On one side of a robot's wrist this cap holds the taper roller bearing on which a gear hub turns, and closes the oil room to IP67. Measured from the outer face of the aluminium cheek, whose 66 mm bore is 11.5 mm deep and has six M5 threads round it on 80 mm, the bearing's 55 mm outer ring has its back 12 mm inside and is pushed inward, with up to 6.5 kN across the axis; the hub's end washer, 42 mm wide, stands 6 mm out, and a bought sealing cap of 62 × 8 mm is to close the opening over it. Behind the bearing the hub and its shim are up to 45 mm across, and the back of the hub's gear turns 17 mm inside. The wrist has to enter narrow beams, so nothing may stand more than 15 mm out, it runs up to 50 K warm, and 1,500 are needed a year.

Every face that matters is round about one axis, so the cap is turned from 6061 bar, which keeps the bearing seat true to the spigot.

The spigot is 65.96 mm across and carries an O-ring. It takes the side load straight into the cheek: 6,500 / (55 × 11) = 11 MPa under the bearing ring. A shoulder with a 48 mm bore stops the ring. Since the bearing pushes inward, the flange is pressed onto the cheek and the six M5 screws stay free of that thrust.

Aluminium grows more than the steel ring, by 11 × 10⁻⁶ × 55 × 50 = 0.03 mm at 50 K. The seat is bored 0.04 mm under the ring, so it still grips warm.

The flange is 92 mm across and 5 mm thick. A 70 mm collar rises to 9 mm and holds the sealing cap, and the screw heads end at 10 mm.

CAD program (FreeCAD, mm):

```python
"""Wrist cap. z points out of the wrist, and the cheek's outer face lies at z = 86."""

import math
import FreeCAD as App
import Part
from FreeCAD import Vector


def polar(radius, angle):
    return radius * math.cos(math.radians(angle)), radius * math.sin(math.radians(angle))


def ring(z, circle, count, start=0):
    """Places evenly spaced on a circle of that diameter."""
    return [Vector(*polar(circle / 2, start + 360 * k / count), z) for k in range(count)]


STOCK = 3  # thickness of the shoulder that stops the bearing ring
LEAD_IN = 0.5
PLAY = 0.04  # a spigot is this much under its bore
CUP_GRIP = {55: 0.04, 110: 0.08, 125: 0.08}  # by outer ring: its seat in aluminium is this much under it, and still grips when 50 K warm
CLEAR = {3: 3.4, 4: 4.5, 5: 5.5, 6: 6.6, 8: 9, 10: 11, 12: 13.5, 14: 15.5, 16: 18.5}
TILT_BEARING_OUTSIDE = 55  # taper roller 32907
HUB_THRUST_WIDTH, RACEWAY = 4, 1  # needle thrust AXK80105
HUB_CAP_OUTSIDE, HUB_CAP_WIDTH = 62, 8
SHIM = 0.5  # DIN 988, measured at assembly and ground to size
CORD_GROOVE = (1.6, 2.65)
CAP_RING_Z = 79


def cup_seat(outside):
    return outside - CUP_GRIP[outside]


def gland(d, z):
    """Profile points of the groove for an O-ring that lies at z on a spigot."""
    floor, a, b = d - 2 * CORD_GROOVE[0], z - CORD_GROOVE[1] / 2, z + CORD_GROOVE[1] / 2
    return [(d, a), (floor, a), (floor, b), (d, b)]


FORK_BACK = -86
TURN_CROWN_BACK = 69
CAP_BEARING_Y = 74
THRUST_FLOOR = TURN_CROWN_BACK + HUB_THRUST_WIDTH + RACEWAY + SHIM
CAP_BORE = 66
CAP_GRIP = 5
CAP_END = 95
FAR_FLOOR = THRUST_FLOOR - SHIM - STOCK
CAP_SCREWS = ring(-FORK_BACK, 80, 6, 30)
WRIST_CAP = [(48, FAR_FLOOR), (CAP_BORE - PLAY, FAR_FLOOR), *gland(CAP_BORE - PLAY, CAP_RING_Z), (CAP_BORE - PLAY, -FORK_BACK), (92, -FORK_BACK), (92, CAP_GRIP - FORK_BACK), (70, CAP_GRIP - FORK_BACK), (70, CAP_END),
             (HUB_CAP_OUTSIDE, CAP_END), (HUB_CAP_OUTSIDE, CAP_END - HUB_CAP_WIDTH), (cup_seat(TILT_BEARING_OUTSIDE), CAP_END - HUB_CAP_WIDTH), (cup_seat(TILT_BEARING_OUTSIDE), CAP_BEARING_Y), (48, CAP_BEARING_Y)]


def chamfered(profile, size=LEAD_IN):
    """The profile, which runs anticlockwise, with a lead-in at each square outer corner."""
    points = []
    for before, here, after in zip(profile[-1:] + profile, profile, profile[1:] + profile[:1]):
        a = Vector((before[0] - here[0]) / 2, before[1] - here[1], 0)
        b = Vector((after[0] - here[0]) / 2, after[1] - here[1], 0)
        if abs(a.dot(b)) < 1e-6 and a.cross(b).z < 0 and min(a.Length, b.Length) > 3.4 * size:
            points += [(here[0] + 2 * size * v.x / v.Length, here[1] + size * v.y / v.Length) for v in (a, b)]
        else:
            points.append(here)
    return points


def turn(profile):
    """Revolves a profile of diameters and heights about z."""
    points = [Vector(d / 2, 0, z) for d, z in profile]
    section = Part.Face(Part.makePolygon(points + points[:1]))
    return section.revolve(Vector(0, 0, 0), Vector(0, 0, 1), 360)


cap = turn(chamfered(WRIST_CAP))
cap = cap.cut([Part.makeCylinder(CLEAR[5] / 2, CAP_GRIP, place) for place in CAP_SCREWS])

result = cap
Part.show(result)
```
